- Clockwise propeller, seen from above, for a 2-inch-class drone: three a craft, 6,000 a year before spares.
- Should lift 1.9 N at full throttle, near 48,000 rpm, within the motor's peak torque of 13.8 mN·m.
- Disc at most 52 mm. The nearest propeller at the same height turns on an axis 57 mm away.
- Motor's seat: flat, 7.6 mm across, with a central stud 1.5 mm in diameter and 4 mm high, and two M2 threads on a 5 mm circle. The screws are 7 mm long and may enter the seat by 2 mm.
- The seat also has two pockets, 2 mm across and 0.7 mm deep, on the same circle at right angles to the threads.
- One of the three hangs under its motor, with its top face on the seat.
- Hits walls and branches; owners replace it themselves.

Lift within a fixed torque calls for much blade area and a limited pitch: five blades on a 51 mm disc, with 46 mm of pitch. I estimate 12.8 mN·m for 1.9 N, still to be tested. The chord is widest, 8.4 mm, at a radius of 12 mm.

PA6 is tough in a knock and flows into thin blades. They taper from 1.9 mm at the root to 0.75 mm at the tip. The sections stay full toward the 0.25 mm trailing edge, so that it fills.

A blade weighs about 0.12 g, centred at 13.4 mm. It pulls with 0.00012 x 0.0134 x 5,027² = 41 N, or about 7 MPa over some 6 mm² near the root. Bending by the lift comes on top.

The hub is 8.6 mm across and 5 mm high, flat at both ends, with a 1.55 mm bore and two 2.1 mm holes right through. So it fits either way up, and a gate mark drops into the seat's pockets. The hub has 0.6° of draft.

A plain hub would tell an owner neither its hand nor its top face. The anticlockwise propeller has a hub of the same size, and on the wrong motor a propeller pushes down, which can tip the craft over at take-off; one fitted upside down loses lift. So the hub's top face has the letters "CW", 1.5 mm high and sunk by 0.2 mm, 2.5 mm from the axis and at right angles to the screw holes. They stay 0.2 mm clear of the 3.8 mm screw heads, and the gate is on the underside. The lettered face points up on every motor, the hanging one too. There it lies on the seat, so the letters are read before fitting; being sunk, they let it lie flat.

I ask the anticlockwise propeller's designer for "CCW" in the same place, 1.1 mm high: at 1.5 mm, three letters would run under the screw heads.

The part in CadQuery (millimetres):

```python
"""Propeller CW."""

import math
import cadquery as cq

PROP_PCD = 5
PROP_D, BLADES, HUB_D, HUB_H, HUB_BORE, HUB_HOLE = 51, 5, 8.6, 5, 1.55, 2.1
BLADE = [(3.5, 4.6, 1.9), (5, 5.6, 1.35), (7.5, 7, 1), (12, 8.4, 0.9), (17, 7.6, 0.8), (21.5, 5.8, 0.75), (PROP_D / 2 - 0.1, 3.4, 0.75)]  # radius, chord, thickness
PITCH, ROOT_ANGLE, CAMBER = 46, 46, 0.04  # 1.8 inch, to suit the motors, and no steeper than this angle at the hub
AEROFOIL = [(0.04, 0.6), (0.15, 0.92), (0.35, 1), (0.65, 0.93), (0.88, 0.78)]  # shares of the chord and of the thickness; kept full toward the trailing edge, so that it fills
BLADE_Z, CONING, BLADE_CENTRE, TRAILING_T = 2.7, 2.5, 0.48, 0.25  # the sections' centroids lie on one straight line, which rises at this angle
HUB_DRAFT = 0.6
MARK_DEPTH = 0.2  # the letters CW show the propeller's hand and its top face; sunk, so that this face lies flat on a hanging motor's seat
LETTER_C = (-0.9, 0.75, 0.5, 0.8)  # x of its centre, outer and inner radius, opening
LETTER_W = [(0.35, -0.75), (0.6, -0.75), (0.825, 0.214), (1.05, -0.75), (1.3, -0.75), (1.65, 0.75), (1.4, 0.75),
            (1.175, -0.214), (0.95, 0.75), (0.7, 0.75), (0.475, -0.214), (0.25, 0.75), (0, 0.75)]  # its outline


def polar(radius, angle, about=(0, 0)):
    return about[0] + radius * math.cos(math.radians(angle)), about[1] + radius * math.sin(math.radians(angle))


PROP_HOLES = [(PROP_PCD / 2, 0), (-PROP_PCD / 2, 0)]


def blade_point(row, hand, share, rise=0.0):
    """(y, z) of a point in a blade's section: so far along the chord from the leading edge, and so high over the middle line."""
    radius, chord, _ = row
    angle = min(math.degrees(math.atan(PITCH / (2 * math.pi * radius))), ROOT_ANGLE)
    ahead, up = (BLADE_CENTRE - share) * chord, (4 * share * (1 - share) - 0.75) * CAMBER * chord + rise
    y, z = polar(up, angle + 90, polar(ahead, angle, (0, BLADE_Z + radius * math.tan(math.radians(CONING)))))
    return hand * y, z


def blade(hand):
    sections = []
    for row in BLADE:
        halves = [(share, thick * row[2] / 2) for share, thick in AEROFOIL] + [(1, TRAILING_T / 2)]
        back, face = ([blade_point(row, hand, share, way * half) for share, half in halves] for way in (1, -1))
        outline = back[::-1] + [blade_point(row, hand, 0)] + face
        sections.append(cq.Workplane("YZ", origin=(row[0], 0, 0)).spline(outline).close().val())
    return cq.Workplane(obj=cq.Solid.makeLoft(sections))


def letters():
    """The letters CW, about their middle."""
    x, outer, inner, opening = LETTER_C
    return (
        cq.Sketch()
        .push([(x, 0)])
        .circle(outer)
        .circle(inner, mode="s")
        .reset()
        .push([(x + outer, 0)])
        .rect(2 * outer, opening, mode="s")
        .reset()
        .polygon(LETTER_W + LETTER_W[:1])
    )


hand = -1

prop = cq.Workplane("XY").circle(HUB_D / 2).extrude(HUB_H, taper=HUB_DRAFT)

one_blade = blade(hand)
for i in range(BLADES):
    prop = prop.union(one_blade.rotate((0, 0, 0), (0, 0, 1), i * 360 / BLADES))

prop = prop.cut(cq.Workplane("XY").circle(HUB_BORE / 2).extrude(HUB_H))
prop = prop.cut(cq.Workplane("XY").pushPoints(PROP_HOLES).circle(HUB_HOLE / 2).extrude(HUB_H))

mark = (
    cq.Workplane("XY", origin=(0, PROP_PCD / 2, HUB_H))  # between the screw heads
    .placeSketch(letters())
    .extrude(-MARK_DEPTH)
)

result = prop.cut(mark)
```
